Operator's door of a wafer-handling cabinet; 60 a year.

Datum: the hinge jamb's edge, 781 mm above the floor; positions are (left, up) in mm.
- The latch jamb is at 531 left. The door below ends at -2 up; the fascia above begins at 791 up. Frame posts stand 40 mm behind the front.
- Hinges 78 mm long, at 75 and 675 up.
- Monitor body 366 × 286 at (252, 620).
- Switch plate 280 × 115, fixed from behind, at (267, 388).
- Handle 51 × 103 at (463.5, 385); its 16 mm high bolt slides to the latch jamb, 14 to 19 mm behind the front.
- Keyboard bracket: M4 at 227, 267 and 307 left, 152 up. Cable grommet 44 × 20 at (125, 117).
- 200 N on the keyboard, 190 mm out. Separate stiffeners, welded on behind, take this moment.

With the keyboard's moment in the stiffeners, the door itself has to stay flat, carry the controls and take welds. A pan of 1.5 mm DC01 does that: 525 × 786 mm, with 24 mm flanges on all four edges. The flanges stiffen the sheet, hold the hinge leaves and keep clear of the posts.

The size leaves gaps of 3 mm at both sides and below, and 4 mm above.

All openings come from one laser program, so the controls line up without fitting. The monitor gets 367 × 287 mm, half a millimetre all round. The switches share one window of 243 × 91 mm, which their plate covers from behind. The handle drops into 51.2 × 103.2 mm, and a slot 18 mm high in the latch-side flange lets its bolt out. Three 4.5 mm holes take the bracket's screws.

CAD program (CadQuery, mm):

```python
"""Upper door.

The origin is on the hinge jamb's edge at the door's foot, 1 mm above the brief's datum.
x runs to the right, so the brief's places to the left are negative; y runs up, and z out of the front.
"""

import cadquery as cq

CLEAR = {3: 3.4, 4: 4.5, 5: 5.5, 6: 6.6, 8: 9}

SEAM = 1570
SHEET, PANEL_GAP = 1.5, 3
STILE_X = (489, 534)  # the stile whose right edge is the latch jamb
HINGE_X = 1065
DOOR_DEPTH, DOOR_SPLIT = 24, 781
BAY_DOOR_W = HINGE_X - STILE_X[1] - 2 * PANEL_GAP
DOOR_H = SEAM - DOOR_SPLIT - 3
HANDLE = (51, 103, 67.5)
LATCH_BOLT = (16, -19, -14)


def on_door(x, z):
    """A place on the front of the machine, in the coordinates of the door."""
    return x - HINGE_X, z - DOOR_SPLIT - 1


LATCH_AT = (HANDLE[2] - BAY_DOOR_W - 2 * PANEL_GAP, 384)
MONITOR_BODY = (366, 286, 34)
MONITOR_X = 813
LOWER_MONITOR_AT = on_door(MONITOR_X, 1401)
CONTROLS_X = 800
BUTTON_PLATE_AT = on_door(CONTROLS_X - 2, 1169)
BUTTON_WINDOW = (243, 91, 15)
KEYBOARD_BRACKET_AT = on_door(CONTROLS_X - 2, 927)
BRACKET_SCREWS = [(KEYBOARD_BRACKET_AT[0] + x, KEYBOARD_BRACKET_AT[1] + 6) for x in (-40, 0, 40)]
GROMMET, GROMMET_AT = (44, 20), on_door(940, 898)


def channel(w, length):
    """A sheet along Y with its outer face on z = 0, folded back at its left and right edge."""
    outer = (
        cq.Workplane("XY")
        .box(w, length, DOOR_DEPTH)
        .translate((0, 0, -DOOR_DEPTH / 2))
        .edges("|Y and >Z")
        .fillet(2 * SHEET)
    )
    inner = (
        cq.Workplane("XY")
        .box(w - 2 * SHEET, length + 2, DOOR_DEPTH)
        .translate((0, 0, -DOOR_DEPTH / 2 - SHEET))
        .edges("|Y and >Z")
        .fillet(SHEET)
    )
    return outer.cut(inner)


def opening(w, h, at, r=0, depth=5):
    """A cut-out for what stands at a place on the door."""
    tool = cq.Workplane("XY").box(w, h, 2 * depth)
    if r:
        tool = tool.edges("|Z").fillet(r)
    return tool.translate((*at, 0))


# The folds stop short of the corners
door = (
    channel(BAY_DOOR_W, DOOR_H - 4 * SHEET)
    .union(channel(DOOR_H, BAY_DOOR_W - 4 * SHEET).rotate((0, 0, 0), (0, 0, 1), 90))
    .translate((-PANEL_GAP - BAY_DOOR_W / 2, DOOR_H / 2, 0))
)

# Latch, and the way of its bolt through the folded edge
bolt_top = LATCH_BOLT[2] + 0.3
bolt = (
    cq.Workplane("XY")
    .box(HANDLE[2], LATCH_BOLT[0] + 2, bolt_top + DOOR_DEPTH + 1, centered=(False, True, False))
    .translate((LATCH_AT[0] - HANDLE[2], LATCH_AT[1], -DOOR_DEPTH - 1))
)
door = door.cut(opening(HANDLE[0] + 0.2, HANDLE[1] + 0.2, LATCH_AT, HANDLE[0] / 9)).cut(bolt)

# Monitor, buttons and keyboard cable
door = (
    door.cut(opening(MONITOR_BODY[0] + 1, MONITOR_BODY[1] + 1, LOWER_MONITOR_AT))
    .cut(opening(BUTTON_WINDOW[0], BUTTON_WINDOW[1], BUTTON_PLATE_AT, BUTTON_WINDOW[2]))
    .cut(opening(GROMMET[0], GROMMET[1], GROMMET_AT, 8))
)

# Keyboard bracket screws
screw_holes = cq.Workplane("XY").pushPoints(BRACKET_SCREWS).circle(CLEAR[4] / 2).extrude(5, both=True)

result = door.cut(screw_holes)
```
